- Covers a drone's electronics, carries its cooling fan and holds the video antenna.
- Datum, mm: x from the centre plane, y rearward, z up from the frame plate it stands on.
- Plate screws: M2 at (±22, −84), (±26.5, −28.5) and (4, 49).
- Fan: 40 x 40 x 10, four M3 screws on a 32 square about (0, 2), underside at z 55.5, blowing down.
- Under it: a board stack 30 square about (0, −2), 28 high, with leads to z 38; a power board 32 x 44 about (0, −49), with leads to z 17; a receiver 11 x 17 about (0, 27), 5 high.
- A USB-C plug must reach the stack from the right at y 1, just above the plate.
- Antenna stalk: 3.5 across, leaves at y 17, z 35, leaning back 51° from upright.
- At plate level keep off the propeller inlets: radius 43.5 about (±73, −55) and (±56.5, 44).
- Light knocks, damp air. Quantity: 25 a year.

This is a light cover with a different height over each board, so I print it in PA12 with a 1 mm wall.

A tower 41 mm wide stands over the board stack and takes the fan on top. It is only 36.5 mm long, so the fan's rear screws fall behind it; a 5 mm shelf, hollowed between the screws, carries them. The front is a lower hood over the power board, blended into the tower. The tail over the receiver is 20 mm wide, because the rear inlets come to 13 mm from the centre plane.

Five lugs, 2.5 mm thick, take the plate screws outside the walls, where a key reaches them. Their 2.6 mm holes allow for printing scatter. The fan's M3 inserts sit in thickened corners.

A window 20 mm wide and 10 mm high in each side lets the air out, and the right one admits the USB plug. A short tube, bored 3.7 mm, holds the antenna stalk.

The part in FreeCAD (millimetres):

```python
"""Canopy. The top of the frame plate, z = 0 in the brief, is z = 25.5 here."""

import FreeCAD as App
import Part
from FreeCAD import Vector

M2_COARSE = 2.6
DUCT_TOP = 23.5
PLATE_T = 2
PLATE_TOP = DUCT_TOP + PLATE_T
CANOPY_SCREWS, TAIL_SCREW = [(22, -84), (26.5, -28.5)], (4, 49)
WALL_T = 1.5
CANOPY_W, HOOD_W, HOOD_FRONT, HOOD_LOW, HOOD_HIGH = 41, 36.5, -81.5, 42, 52.5
CANOPY_WALL = 1
HOOD_CROWN, HOOD_EDGE, HOOD_NOSE, HOOD_BLEND, HOOD_SEAM = 1.2, 8, 10, 12, 6
TOWER_FRONT, TOWER_REAR, TOWER_TOP, TOWER_EDGE, SHELF_REAR, SHELF_T = -19.5, 17, 81, 4.5, 24.5, 5
TAIL_W, TAIL_REAR, TAIL_TOP, TAIL_EDGE, LUG_D, LUG_T = 20, 43, 40, 6, 7, 2.5
LUG_BLEND, SHELF_BLEND, TOWER_ROUND = 2, 3, 0.5
SHELF_POCKET = 24  # under the shelf, between its screws
VENT_Y, VENT_W, VENT_H = 3, 20, 10  # for the USB-C plug
FAN = 40
FAN_PITCH = 32
FAN_Y = 2
VIDEO_ANTENNA_Z = 60.5
VIDEO_ANTENNA_RISE = 39
STALK_D = 3.5
SIDES = (-1, 1)
X_DIR, Z_DIR = Vector(1, 0, 0), Vector(0, 0, 1)


def both(points):
    """Points of the left side and their mirror images."""
    return [(side * x, y) for x, y in points for side in SIDES]


def block(x, y, z):
    """A box between three pairs of limits."""
    return Part.makeBox(x[1] - x[0], y[1] - y[0], z[1] - z[0], Vector(x[0], y[0], z[0]))


def rounded_block(x, y, z, radius, axis=Z_DIR):
    """A box with its edges along one axis rounded."""
    box = block(x, y, z)
    return box.makeFillet(radius, [e for e in box.Edges if abs(e.Curve.Direction.dot(axis)) > 0.99])


def slot(start, end, z, width, height):
    """An upright plate with round ends about two points."""
    start, end = Vector(start[0], start[1], z), Vector(end[0], end[1], z)
    along = (end - start).normalize() * (width / 2)
    across = Vector(-along.y, along.x, 0)
    outline = Part.Wire([
        Part.LineSegment(start - across, end - across).toShape(),
        Part.Arc(end - across, end + along, end + across).toShape(),
        Part.LineSegment(end + across, start + across).toShape(),
        Part.Arc(start + across, start - along, start - across).toShape(),
    ])
    return Part.Face(outline).extrude(Vector(0, 0, height))


def canopy_body(wall=0.0):
    """Hood, tower and tail as one solid; with a wall, the room under them."""
    width, floor = CANOPY_W - 2 * wall, PLATE_TOP - wall
    neck = TOWER_FRONT + 0.3 + wall

    brow, nape = Vector(0, HOOD_FRONT + wall, HOOD_LOW - wall), Vector(0, neck, HOOD_HIGH - wall)
    chord = nape - brow
    crown = (brow + nape) * 0.5 + Vector(0, -chord.z, chord.y).normalize() * HOOD_CROWN
    outline = Part.makePolygon([
        brow,
        Vector(0, HOOD_FRONT + wall, floor),
        Vector(0, -5, floor),
        Vector(0, -5, 70),
        Vector(0, neck, 70),
        nape,
    ])
    side = Part.Face(Part.Wire(outline.Edges + [Part.Arc(nape, crown, brow).toShape()]))
    hood = side.translated(Vector(-width, 0, 0)).extrude(Vector(2 * width, 0, 0))
    for corner, radius in ((brow, HOOD_NOSE - wall), (nape, HOOD_BLEND + wall)):
        hood = hood.makeFillet(radius, [e for e in hood.Edges if e.CenterOfMass.distanceToPoint(corner) < 0.01])
    half = [(HOOD_W / 2 - wall, HOOD_FRONT - 1), (width / 2 - 0.1, -4)]
    plan = [Vector(x, y, 0) for x, y in half + [(-x, y) for x, y in reversed(half)]]
    hood = hood.common(Part.Face(Part.makePolygon(plan + plan[:1])).extrude(Vector(0, 0, TOWER_TOP)))
    hood = hood.makeFillet(HOOD_EDGE - wall, [
        e for e in hood.Edges
        if abs(e.CenterOfMass.x) > 10 and e.CenterOfMass.y < neck + 0.01 and e.CenterOfMass.z > floor + 1
    ])

    tail = block((wall - TAIL_W / 2, TAIL_W / 2 - wall), (0, TAIL_REAR - wall), (floor, TAIL_TOP - wall))
    tail = tail.makeFillet(TAIL_EDGE - wall, [
        e for e in tail.Edges if e.CenterOfMass.y > 1 and e.CenterOfMass.z > floor + 1
    ])

    tower = rounded_block(
        (-width / 2, width / 2),
        (TOWER_FRONT + wall, TOWER_REAR - wall),
        (floor, TOWER_TOP - wall),
        TOWER_EDGE - wall,
    )
    body = tower.fuse([hood, tail]).removeSplitter()
    if not wall:  # the hood runs into the tower without a crease
        body = body.makeFillet(HOOD_SEAM, [
            e for e in body.Edges
            if e.CenterOfMass.y < TOWER_FRONT + TOWER_EDGE and e.CenterOfMass.z > floor + 1
            and all(v.Y > TOWER_FRONT - 0.05 and v.Z < TOWER_TOP - 1 for v in e.Vertexes)
        ])
    return body


VIDEO_ANTENNA_AT = App.Placement(Vector(0, TOWER_REAR, VIDEO_ANTENNA_Z), App.Rotation(X_DIR, VIDEO_ANTENNA_RISE - 90))
FAN_SCREWS = both([(FAN_PITCH / 2, FAN_Y + end * FAN_PITCH / 2) for end in SIDES])

lugs = [(at, (at[0] / 2, min(max(at[1], HOOD_FRONT + 9), TAIL_REAR - 4))) for at in [*both(CANOPY_SCREWS), TAIL_SCREW]]
canopy = canopy_body()

# shelf for the fan's rear screws
shelf = rounded_block(
    (-CANOPY_W / 2, CANOPY_W / 2), (SHELF_REAR - 20, SHELF_REAR), (TOWER_TOP - SHELF_T, TOWER_TOP), 3.5
)

# blend under the shelf, a hair high so that its edge stays clear of the screw holes' rearmost points
blend_x = CANOPY_W / 2 - TOWER_EDGE
blend_y, blend_z = TOWER_REAR + SHELF_BLEND, TOWER_TOP - SHELF_T - SHELF_BLEND + 0.01
blend = block(
    (-blend_x, blend_x), (blend_y - SHELF_BLEND - 1, blend_y), (blend_z, blend_z + SHELF_BLEND + 1)
).cut(Part.makeCylinder(SHELF_BLEND, 2 * blend_x, Vector(-blend_x, blend_y, blend_z), X_DIR))
canopy = canopy.fuse([shelf, blend]).removeSplitter()
canopy = canopy.makeFillet(TOWER_ROUND, [e for e in canopy.Edges if e.CenterOfMass.z > TOWER_TOP - 0.01])
canopy = canopy.cut(block(
    (-SHELF_POCKET / 2, SHELF_POCKET / 2),
    (TOWER_REAR, SHELF_REAR - WALL_T),
    (TOWER_TOP - SHELF_T - SHELF_BLEND, TOWER_TOP - WALL_T),
))

lug_top = PLATE_TOP + LUG_T
canopy = canopy.fuse([slot(root, screw, PLATE_TOP, LUG_D, LUG_T) for screw, root in lugs]).removeSplitter()
# the lugs' free outlines all touch the round ends about the screws, their roots do not
roots = [
    e for e in canopy.Edges
    if abs(e.CenterOfMass.z - lug_top) < 0.01
    and all(
        v.Point.distanceToPoint(Vector(screw[0], screw[1], lug_top)) > LUG_D / 2 + 0.1
        for v in e.Vertexes for screw, _ in lugs
    )
]
canopy = canopy.makeFillet(LUG_BLEND, roots)
canopy = canopy.cut(canopy_body(CANOPY_WALL))

fan_opening = Part.makeCylinder(FAN / 2 - 1.5, 2, Vector(0, FAN_Y, TOWER_TOP - 2))
fan_limit = TOWER_REAR - CANOPY_WALL - 0.2
fan_opening = fan_opening.cut(block((-FAN / 2, FAN / 2), (fan_limit, fan_limit + FAN), (TOWER_TOP - 3, TOWER_TOP + 1)))
canopy = canopy.cut(fan_opening)

canopy = canopy.fuse([
    Part.makeCylinder(3.7, SHELF_T, Vector(x, y, TOWER_TOP - SHELF_T)) for x, y in FAN_SCREWS
]).removeSplitter()
# a hair to the rear: the holes would be tangent to the tower's inner wall
canopy = canopy.cut([
    Part.makeCylinder(4 / 2, SHELF_T + 0.1, Vector(x, y + 0.01, TOWER_TOP - SHELF_T - 0.1)) for x, y in FAN_SCREWS
])
canopy = canopy.cut([
    Part.makeCylinder(M2_COARSE / 2, LUG_T + 1, Vector(x, y, PLATE_TOP - 1)) for (x, y), _ in lugs
])

# antenna socket
socket = Part.makeCylinder(4, 12, Vector(0, 0, -6)).transformed(VIDEO_ANTENNA_AT.toMatrix())
bore = Part.makeCylinder(STALK_D / 2 + 0.1, 16, Vector(0, 0, -8)).transformed(VIDEO_ANTENNA_AT.toMatrix())
canopy = canopy.fuse(socket).removeSplitter().cut(bore)

# air outlets; the right one also reaches the USB socket
canopy = canopy.cut(rounded_block(
    (-CANOPY_W, CANOPY_W),
    (VENT_Y - VENT_W / 2, VENT_Y + VENT_W / 2),
    (PLATE_TOP - VENT_H, PLATE_TOP + VENT_H),
    3,
    X_DIR,
))

result = canopy
Part.show(result)
```
